- Outer surface of a drone's removable wing panel. It also carries the panel's twist.
- Datum: leading edge at the inner end; x outward, y aft, z up from the flat underside.
- Section: chord 345 mm, nose radius 12, crest 43 mm high at y 99, straight from y 228 to the trailing edge.
- Length 478 mm. A separate tip plugs 10 mm into the outer end.
- Ribs at x 7, 66, 125, 196, 264 and 332; spars inside.
- Below: 10 mm washers must bear directly on the rib at x 332, y 126 and 246. 2.9 mm tapping screws enter at x 125 and 196, y 138 and 162. Two cable bundles, 8 mm thick, leave at x 318, y 158 and 180, past an edge trim that takes 1 mm all round.
- Above: an M3 screw at x 7, y 59.
- Load: 107 N m of twist between x 7 and 332.
- Rain and sun. Yearly need 100.

Twist is carried best by a closed tube, and the wing's section is one if the skin has no open edge. I wrap a single sheet of 6061 from the trailing edge round the nose and back, and glue it to itself at the trailing edge.

The section encloses about 10,000 mm². The shear flow is 107,000 / 20,000 = 5.4 N/mm, which in 0.3 mm sheet is 18 MPa. Strength allows that thickness. Ribs no more than 71 mm apart hold off buckling only up to 5.5 × 62,000 × (0.3 / 71)² = 6 MPa (5.5 for a long flat panel, 62,000 MPa for aluminium), a third of the full twist. Beyond that the flat underside wrinkles and carries the shear as slanting tension, about 2 × 18 = 36 MPa at the full twist, which 6061 bears easily. The wrinkles also pull at the glue on the ribs and along the trailing edge, so the first panel must be twisted to 107 N m and its glue lines checked before any flies.

The blank is laser-cut and then rolled to the section. On the flat underside, 10.5 mm holes let the washers through to the rib, so bolt load does not crush the thin sheet. The screws get 3.4 mm holes.

The cables share one slot, 14 × 50 mm, with 6 mm corners so that no sharp notch sits in the stressed skin. With the trim in place 12 mm of width remains for the 8 mm bundles.

CAD program (CadQuery, mm):

```python
"""Right skin."""

import math
import cadquery as cq

CLEAR = {3: 3.4, 4: 4.5, 5: 5.5, 6: 6.6}
BOOM_X = 700
CHORD, SKIN = 345, 0.3  # the skin is stressed: with the ribs it is the wing's torsion box
WING_ARCS = [(12, 144, 2), (100, 32, 2), (560, 17.3, 119)]  # round the nose and aft over the top: radius, angle, flat that follows
WING_CREST = 43.25
CENTRE_HALF, PANEL_GAP, TIP_X = 367, 1, 846
PANEL_X = CENTRE_HALF + PANEL_GAP
JOINT_X = CENTRE_HALF + PANEL_GAP / 2
STRAP_PITCH = 15
LUG_YS = (126, 246)
LUG_HOLE = 10.5
PYLON_HARNESS_X = BOOM_X - 14
SLOT_Y = 173
SLOT_L = 50
SLOT_R = 6
PYLON_SLOT_W = 14
GUIDE_XS = (493, 564)
GUIDE_SCREW_YS = (138, 162)


def wing_line(inset):
    """From the trailing edge forward along the underside, round the nose and back over the top."""
    x, y, heading = WING_ARCS[0][0], inset, 180
    points = [(CHORD, inset), (x, y)]
    for radius, angle, flat in WING_ARCS:
        r = radius - inset
        a = math.radians(heading)
        cx, cy = x + r * math.sin(a), y - r * math.cos(a)
        # middle and end of the arc, then the end of its flat
        for turn in (angle / 2, angle):
            a = math.radians(heading - turn)
            x, y = cx - r * math.sin(a), cy + r * math.cos(a)
            points.append((x, y))
        x, y = x + flat * math.cos(a), y + flat * math.sin(a)
        points.append((x, y))
        heading -= angle
    return points


def draw(sketch, points):
    """Lines and arcs in turn, from the first point to the last."""
    sketch = sketch.lineTo(*points[1])
    for i in range(2, len(points), 3):
        sketch = sketch.threePointArc(points[i], points[i + 1]).lineTo(*points[i + 2])
    return sketch


def skin(length, holes_below, slots_below, holes_above):
    """One sheet, wrapped round the nose and glued to itself along the trailing edge. Holes: x, y, diameter; slots: x, width."""
    outer, inner = wing_line(0), wing_line(SKIN)[::-1]
    profile = draw(cq.Workplane("YZ").moveTo(*outer[0]), outer)
    profile = draw(profile.lineTo(*inner[0]), inner)
    wrap = profile.close().extrude(length)
    for x, y, diameter in holes_below:
        wrap = wrap.cut(cq.Workplane("XY").center(x, y).circle(diameter / 2).extrude(2 * SKIN, both=True))
    for x, width in slots_below:
        slot = cq.Workplane("XY").box(width, SLOT_L, 4 * SKIN).edges("|Z").fillet(SLOT_R)
        wrap = wrap.cut(slot.translate((x, SLOT_Y, 0)))
    for x, y, diameter in holes_above:
        wrap = wrap.cut(cq.Workplane("XY", origin=(x, y, 5)).circle(diameter / 2).extrude(WING_CREST))
    return wrap


STRAP_SEAT = wing_line(0)[6:8]  # the short flat behind the nose
STRAP_Y = (STRAP_SEAT[0][0] + STRAP_SEAT[1][0]) / 2
ROOT_RIB_X = JOINT_X + STRAP_PITCH / 2
PANEL_SKIN = (TIP_X - PANEL_X,
              [(BOOM_X - PANEL_X, y, LUG_HOLE) for y in LUG_YS] + [(x - PANEL_X, y, CLEAR[3]) for x in GUIDE_XS for y in GUIDE_SCREW_YS],
              [(PYLON_HARNESS_X - PANEL_X, PYLON_SLOT_W)],
              [(ROOT_RIB_X - PANEL_X, STRAP_Y, CLEAR[3])])

result = skin(*PANEL_SKIN)
```
